Along the left flank of a field robot, a 3 mm acrylic panel slides in from the front. This piece guides and carries its lower edge. Datum: the foot of the side wall's outer face, on the ground, midway between the axles.

- The panel's inner face is 10 mm outboard of the wall, its lower edge 164 mm up.
- The wall has holes for 3.5 x 13 tapping screws, driven from inside, at height 159: round at 85 mm ahead and behind, slotted for 2 mm of travel each way at 304 behind and 325 ahead. The wall is 2.5 mm thick.
- The rear wall's inner face is 319 mm behind. In front, the body's underside slopes up at 35 degrees through a point 440 ahead and 209.5 high.
- The tyres run 23 mm outboard of the wall.
- Sun can warm it by 35 K; wet soil and stems brush it.
- No screws may show outside. 40 a year.

A panel that slides wants a slippery guide that wet soil doesn't harm, so I choose black HDPE, sawn to length, milled and drilled. Forty a year don't justify an extrusion die.

The section is 14 mm high and 15 deep, which leaves 8 mm to the tyres. The groove in its top is 3.4 mm wide and 4 deep, so the panel has 0.4 mm of play. The outer lip is only 1.8 mm thick; it guides the panel and shouldn't be pried on.

Four 2.7 mm pilot holes go 11.5 mm in from the back. They stop 3.5 mm short of the visible face and pass below the groove.

HDPE grows far more than the aluminium behind it. The middle screws hold the strip while its ends creep, by about 1.8 mm at the front, so the rear end stops 2 mm short of the wall. The front end is cut at 35 degrees, flush with the sloping underside.

CAD program (OpenSCAD, mm):

```openscad
// Bottom strip left. x forward, y to the left, z up; the origin lies on the ground in the robot's middle, 159.5 inboard of the brief's datum.

$fn = 96;

GALV = 1.0;
THIN = 1.5;
TUB_T = 2.5;
LID_REAR = -322;
LID_FRONT = 441;
LID_HALF = 158;
LID_PLAY = 0.5;
// outer faces of the end walls
FRONT = LID_FRONT - GALV;
REAR = LID_REAR + GALV + LID_PLAY;
REAR_IN = REAR + THIN;
INNER_Y = LID_HALF - GALV;
TUB_Y = INNER_Y + TUB_T;
NOSE_Z = 209.5;
NOSE_ANGLE = 35;
PANEL_Y = TUB_Y + 10;
PANEL_T = 3;
HEAT_PLAY = 2;
STRIP_Y = PANEL_Y + 5;
BOTTOM_STRIP = [154, 168];
GROOVE_W = 3.4;
GROOVE_DEPTH = 4;
STRIP_SCREW_EDGE = 5;
STRIP_PILOT = 2.7;
STRIP_PILOT_DEPTH = 11.5;
BOTTOM_STRIP_SCREWS = [-304, -85, 85, 325];

// Where the sloping underside of the nose reaches that height.
function nose_x(z) = FRONT - (NOSE_Z - z) / tan(NOSE_ANGLE);

z0 = BOTTOM_STRIP[0];
z1 = BOTTOM_STRIP[1];
rear = REAR_IN + HEAT_PLAY;

module strip_body() {
    translate([0, STRIP_Y, 0])
        rotate([90, 0, 0])
            linear_extrude(STRIP_Y - TUB_Y)
                polygon([[rear, z0], [nose_x(z0), z0], [nose_x(z1), z1], [rear, z1]]);
}

module groove() {
    translate([0, PANEL_Y + PANEL_T / 2, z1])
        cube([4 * FRONT, GROOVE_W, 2 * GROOVE_DEPTH], center = true);
}

module screw_pilots() {
    for (x = BOTTOM_STRIP_SCREWS)
        translate([x, INNER_Y, z0 + STRIP_SCREW_EDGE])
            rotate([-90, 0, 0])
                cylinder(d = STRIP_PILOT, h = TUB_T + STRIP_PILOT_DEPTH);
}

difference() {
    strip_body();
    groove();
    screw_pilots();
}
```
